This part carries everything that flies inside a drone soccer ball, 20 a year, and passes 130 N to the ball's cage in a fall while its motor seats reach 90 C. From the centre of its top face, with the nose at 0 degrees, it takes four motors at radius 55 mm on 45, 135, 225 and 315 degrees (M2 on a 9 mm circle, screwed from below), a controller on a 25.5 mm square and a battery box below on a 19 mm circle, both with M2 screws at 0, 90, 180 and 270 degrees. It rests on five level cage bars, 4.5 mm thick, at radius 97.3 mm and 4 mm below the top, every 72 degrees from the nose, held by 2.5 mm cable ties; the cage's joints, 10 mm wide, sit 20 mm either side of each bar's middle at 97.3 mm out, each with a soft 6 mm sleeve that rises leaning away from the bar's middle and crosses the level of the top face 22.3 mm aside at 96.5 mm out, and a 5 mm wide light strip must shine outward all round.

Four arms have to meet five bars, so the frame is a cross inside a ring, printed in one piece. ABS stands the 90 C. Printed top face down, the arms bend along their layers, and the motor cups and the ring's flange need no support.

The arms are 9 mm deep. A quarter of 130 N on a 75 mm lever gives 30 MPa in a solid 6 mm wide root, near the limit of printed ABS, so the roots have 3 mm blends. Outside the motors the lever is short and 4 mm of width is enough.

The ring is an L: a 4.5 mm flange over a 2 mm wall, on which the light strip lies. At each bar the flange is cut back to a 1.7 mm lip that rests on the bar, with two tie slots beside it and round notches for the cage joints. The notches have a radius of 8.5 mm, which clears the sleeve by 0.5 mm. A radius of 7.5 mm is too small: at the top face the corner farther from the bar's middle then lies 2.7 mm from the axis of a sleeve 3 mm in radius, and so cuts 0.3 mm into it. Each motor cup has a 3.5 mm floor and hides the screw heads. The battery box's screws go into heat-set inserts.

The part in CadQuery (millimetres):

```python
"""Frame."""

import math
import cadquery as cq

SIDE = 40  # a pentagon's side, between corner centres
BAR_T = 3.8
SHOULDER = 5.5  # from the corner centre to the sleeve's end
SLEEVE_D = 6
SLEEVE_L = 31
LINK = SLEEVE_L + 2 * SHOULDER
ROW_TILT = math.degrees(math.atan(2))
DIP = ROW_TILT / 2  # of a prong, from its pentagon's plane
APOTHEM = SIDE / 2 / math.tan(math.radians(36))
FACE_R = (LINK + 2 * SIDE) * math.sin(math.radians(72)) - SIDE * math.sin(math.radians(DIP))
CENTRE_Z = FACE_R + BAR_T / 2
DECK_Z = 83
RING_R, RING_IN, RING_H, RING_WALL, FLANGE_T = 98, 88.5, 11, 2, 4.5
BAND_T, BAND_TOP, BAND_ARC = 0.6, -3, 31  # a raised band inside the ring, at nose and tail
ARM_H, ARM_W, SPOKE_W, ARM_BLEND = 9, 6, 4, 3
ARM_ANGLES = (45, 135, 225, 315)
MOTOR_R = 55
PAD_D, PAD_HOLE = 18, 4.5
PAD_FLOOR, PAD_RECESS = 3.5, 14.6  # room for the motor screws' heads
PLATFORM_R, LUG_D, LUG_T = 13, 7, 3
SPARE_PITCH, SPARE_HOLE = 20, 2  # the lugs also take a controller of the 20 x 20 pattern
SUPPORT_PCD, SUPPORT_SINK_D, SUPPORT_SINK = 19, 4.4, 4
INSERT_D = 3
M2_HOLE = 2.4
BAR_R = FACE_R * math.sin(math.radians(ROW_TILT)) + APOTHEM * math.cos(math.radians(ROW_TILT))  # the five bars that carry the ring
BAR_Z = CENTRE_Z - FACE_R * math.cos(math.radians(ROW_TILT)) + APOTHEM * math.sin(math.radians(ROW_TILT)) - DECK_Z
BAR_HALF = 2.25  # half of a tilted bar's height
SEAT_R = BAR_R - BAR_HALF
NOTCH_R, NOTCH_AT = 8.5, (100, 19.5)  # room for a cage joint and its sleeve, which leans over the notch's far corner
TIE_SLOT, TIE_SLOT_R, TIE_SPACING = (1.4, 3.2), 93.2, 14
STRIP_R = RING_IN + RING_WALL
FEED_D, FEED_Y, FEED_Z = 3, -5.6, -7  # a round hole for the strip's leads, which leaves the wall's lower edge whole
MOTOR_PCD = 9
BOARD_PITCH = 25.5


def radius_of(edge):
    return math.hypot(edge.Center().x, edge.Center().y)


def off_diagonal(edge):
    return abs(abs(edge.Center().x) - abs(edge.Center().y))


lug_r = BOARD_PITCH / math.sqrt(2)

frame = cq.Workplane("XY").circle(PLATFORM_R).extrude(-ARM_H)
for angle in ARM_ANGLES[:2]:
    diagonal = cq.Workplane("XY").transformed(rotate=(0, 0, angle))
    frame = frame.union(diagonal.rect(2 * MOTOR_R, ARM_W).extrude(-ARM_H))
    diagonal = cq.Workplane("XY").transformed(rotate=(0, 0, angle))
    frame = frame.union(diagonal.rect(2 * RING_IN + RING_WALL, SPOKE_W).extrude(-ARM_H))
frame = (
    frame.union(cq.Workplane("XY").polarArray(MOTOR_R, ARM_ANGLES[0], 360, 4).circle(PAD_D / 2).extrude(-ARM_H))
    .union(cq.Workplane("XY").circle(STRIP_R).circle(RING_IN).extrude(-ARM_H))
)
frame = (
    frame.edges("|Z")
    .filter(lambda e: off_diagonal(e) < ARM_W and radius_of(e) < MOTOR_R)
    .fillet(ARM_BLEND)
)
frame = (
    frame.edges("|Z")
    .filter(lambda e: off_diagonal(e) < SPOKE_W and radius_of(e) > MOTOR_R)
    .fillet(ARM_BLEND / 2)
)

# the ring: a flange over a wall for the light strip
ring = (
    cq.Workplane("XZ")
    .polyline([
        (RING_IN, 0), (RING_IN, -RING_H), (STRIP_R, -RING_H), (STRIP_R, -FLANGE_T),
        (RING_R - 1, -FLANGE_T), (RING_R, 1 - FLANGE_T), (RING_R, 0),
    ])
    .close()
    .revolve(360, (0, 0, 0), (0, 1, 0))
)
frame = frame.union(ring)

band = (
    cq.Workplane("XZ")
    .polyline([
        (RING_IN, BAND_TOP), (RING_IN - BAND_T, BAND_TOP - BAND_T), (RING_IN - BAND_T, -RING_H),
        (STRIP_R, -RING_H), (STRIP_R, BAND_TOP),
    ])
    .close()
    .revolve(BAND_ARC, (0, 0, 0), (0, 1, 0))
)
for bearing in (0, 180):
    frame = frame.union(band.rotate((0, 0, 0), (0, 0, 1), bearing - BAND_ARC / 2))

# four lugs for the controller
lugs = cq.Workplane("XY").circle(PLATFORM_R - 0.5).extrude(-LUG_T)
for angle in (0, 90):
    lugs = lugs.union(cq.Workplane("XY").slot2D(2 * lug_r + LUG_D, LUG_D, angle).extrude(-LUG_T))
lugs = lugs.edges("|Z").filter(lambda e: radius_of(e) < PLATFORM_R).fillet(ARM_BLEND)
frame = frame.union(lugs)

# a seat for the top bar of each lower pentagon, and its two ties
seat = (
    cq.Workplane("XY")
    .box(RING_H, SIDE + SLEEVE_D, RING_H, centered=(False, True, False))
    .translate((SEAT_R, 0, BAR_Z + BAR_HALF - RING_H))
)
notches = (
    cq.Workplane("XY")
    .pushPoints([NOTCH_AT, (NOTCH_AT[0], -NOTCH_AT[1])])
    .circle(NOTCH_R)
    .extrude(RING_H, both=True)
)
ties = (
    cq.Workplane("XY")
    .pushPoints([(TIE_SLOT_R, TIE_SPACING / 2), (TIE_SLOT_R, -TIE_SPACING / 2)])
    .rect(*TIE_SLOT)
    .extrude(RING_H, both=True)
)
for i in range(5):
    for tool in (seat, notches, ties):
        frame = frame.cut(tool.rotate((0, 0, 0), (0, 0, 1), 72 * i))

recesses = (
    cq.Workplane("XY", origin=(0, 0, -PAD_FLOOR))
    .polarArray(MOTOR_R, ARM_ANGLES[0], 360, 4)
    .circle(PAD_RECESS / 2)
    .extrude(-ARM_H)
)
feed = (
    cq.Workplane("YZ", origin=(STRIP_R, 0, 0))
    .center(FEED_Y, FEED_Z)
    .circle(FEED_D / 2)
    .extrude(1.5 * RING_WALL, both=True)
    .rotate((0, 0, 0), (0, 0, 1), ARM_ANGLES[2])
)
frame = frame.cut(recesses).cut(feed)

motor_screws = [
    (
        MOTOR_R * math.cos(math.radians(arm)) + MOTOR_PCD / 2 * math.cos(math.radians(turn)),
        MOTOR_R * math.sin(math.radians(arm)) + MOTOR_PCD / 2 * math.sin(math.radians(turn)),
    )
    for arm in ARM_ANGLES
    for turn in (0, 90, 180, 270)
]
result = (
    frame.faces(">Z")
    .workplane(origin=(0, 0, 0))
    .polarArray(MOTOR_R, ARM_ANGLES[0], 360, 4)
    .hole(PAD_HOLE)
    .pushPoints(motor_screws)
    .hole(M2_HOLE)
    .polarArray(lug_r, 0, 360, 4)
    .hole(M2_HOLE)
    .polarArray(SPARE_PITCH / math.sqrt(2), 0, 360, 4)
    .hole(SPARE_HOLE)
    .polarArray(SUPPORT_PCD / 2, 0, 360, 4)
    .cboreHole(INSERT_D, SUPPORT_SINK_D, SUPPORT_SINK)
)
```
